We need the left cheek of a counter-top printer's housing, 50,000 a year. It hides three snap windows in the shell's side, centred 22, 137 and 181 mm from the rear and lying 112 to 122 mm above the table, together with the curved ends of two covers. Those ends stand upright at 0 and 195 mm from the rear at a height of 110.5 mm, then curve inward with radii of 33.5 mm (rear) and 27 mm (front); the cheek must stop at 134.5 mm, 0.6 mm under the lid's edge. The 2.2 mm side wall that it lies on is 68.4 mm from the printer's centre plane at a height of 66 mm, 68.7 at 88, 70.1 at 104 and 70.5 at 134.5, with 3.1 mm holes 34 and 150 mm from the rear at a height of 106 mm. Nothing may reach beyond 72.5 mm from the centre plane, and the only load is from hands, indoors.

The cheek has to follow a wall that swells by about a millimetre and still look like one smooth surface. I cut its hidden face to the wall's own form and let the outside bulge on its own arc, to 72.5 mm from the centre plane. The thickness then runs from about 1.2 mm at the top edge to about 3 mm in the middle.

The upper outline follows the covers' curve, set in by less than 1 mm at the wall. Below 110.5 mm, two elliptical arcs sweep down to a height of 66 mm. They start under the windows, so all three stay covered.

ABS suits a visible part that only hands touch, and at this volume it is injection moulded. The mould opens sideways, with the hidden face and its pegs in the core, so it needs no slides. Two 3 mm pegs locate the cheek in the 3.1 mm holes and reach 2 mm into the 2.2 mm wall, so they don't stick out inside. Cement holds it.

CAD program (FreeCAD, mm):

```python
"""Left trim."""

import FreeCAD as App
import Part
from FreeCAD import Vector
from math import asin, cos, degrees, pi, radians, sin, tan

WIDTH, LENGTH, HEIGHT = 145, 195, 144
SHELL_DRAFT = 0.8
SEAM_Z = 110.5
RIM_Z = 134.5
BASE_W = 135
SWELL, SWELL_Z = 1.1, (88, 104)  # the shell swells out under the seam
REAR_R = HEIGHT - SEAM_Z
FRONT_R = 27
CROWN_RUN = LENGTH - REAR_R - FRONT_R
CROWN_R = (CROWN_RUN**2 + REAR_R**2 - FRONT_R**2) / (2 * (REAR_R - FRONT_R))
TRIM_LOW, TRIM_PEGS, PEG_D = 66, [(34, 106), (150, 106)], 3


def slope(angle):
    return tan(radians(angle))


def side_x(z):
    return BASE_W / 2 + z * slope(SHELL_DRAFT) + SWELL * (z >= SWELL_Z[1])


ALL = (-250, 250)


def extrude_all(edges):
    """A closed profile at y = ALL[0], extruded over the whole length."""
    return Part.Face(Part.Wire(edges)).extrude(Vector(0, ALL[1] - ALL[0], 0))


def roof(x, inset):
    """The roof line from seam to seam: three tangent arcs."""
    fall = degrees(asin(CROWN_RUN / (CROWN_R - FRONT_R)))
    edges = []
    for y, z, radius, start, end in (
        (LENGTH - FRONT_R, SEAM_Z, FRONT_R - inset, 0, 90 - fall),
        (REAR_R, HEIGHT - CROWN_R, CROWN_R - inset, 90 - fall, 90),
        (REAR_R, SEAM_Z, REAR_R - inset, 90, 180),
    ):
        points = [
            Vector(x, y + radius * cos(radians(a)), z + radius * sin(radians(a)))
            for a in (start, (start + end) / 2, end)
        ]
        edges.append(Part.Arc(*points).toShape())
    return edges


def outline(x, inset):
    """The trim's outline at x: two quarter ellipses under the roof line."""
    center = Vector(x, REAR_R, SEAM_Z)
    rear = Vector(x, inset, SEAM_Z)
    bottom = Vector(x, REAR_R, TRIM_LOW + inset)
    front = Vector(x, LENGTH - inset, SEAM_Z)
    quarters = [
        # the major axis runs through the end of each quarter
        Part.Ellipse(end, center * 2 - start, center).toShape(1.5 * pi, 2 * pi)
        for start, end in ((rear, bottom), (bottom, front))
    ]
    return Part.Wire(quarters + roof(x, inset))


def flank():
    """All that lies within the shell's right side."""
    low, high, foot, top = [Vector(side_x(z), ALL[0], z) for z in (*SWELL_Z, -40, 180)]
    tangent = Vector(slope(SHELL_DRAFT), 0, 1)
    swell = Part.BSplineCurve()
    swell.interpolate(Points=[low, high], InitialTangent=tangent, FinalTangent=tangent)
    rest = Part.makePolygon(
        [high, top, Vector(0, ALL[0], top.z), Vector(0, ALL[0], foot.z), foot, low]
    )
    return extrude_all([swell.toShape(), rest])


def make_right_trim():
    sections = [
        outline(x, inset)
        for x, inset in ((BASE_W / 2, 0.2), (WIDTH / 2 - 2, 0.9), (WIDTH / 2 + 0.5, 5))
    ]
    # the cheek's crown
    low = Vector(WIDTH / 2 - 2.5, ALL[0], TRIM_LOW - 1)
    rim = Vector(WIDTH / 2 - 0.8, ALL[0], RIM_Z)
    cheek = Part.Arc(low, Vector(WIDTH / 2, ALL[0], SEAM_Z), rim).toShape()
    rest = Part.makePolygon(
        [rim, Vector(0, ALL[0], RIM_Z), Vector(0, ALL[0], TRIM_LOW - 1), low]
    )
    crown = extrude_all([cheek, rest])

    trim = Part.makeLoft(sections, True).common(crown).cut(flank())
    pegs = [
        Part.makeCylinder(PEG_D / 2, 3, Vector(side_x(z) - 2, y, z), Vector(1, 0, 0))
        for y, z in TRIM_PEGS
    ]
    return trim.fuse(pegs)


result = make_right_trim().mirror(Vector(0, 0, 0), Vector(1, 0, 0))
Part.show(result)
```
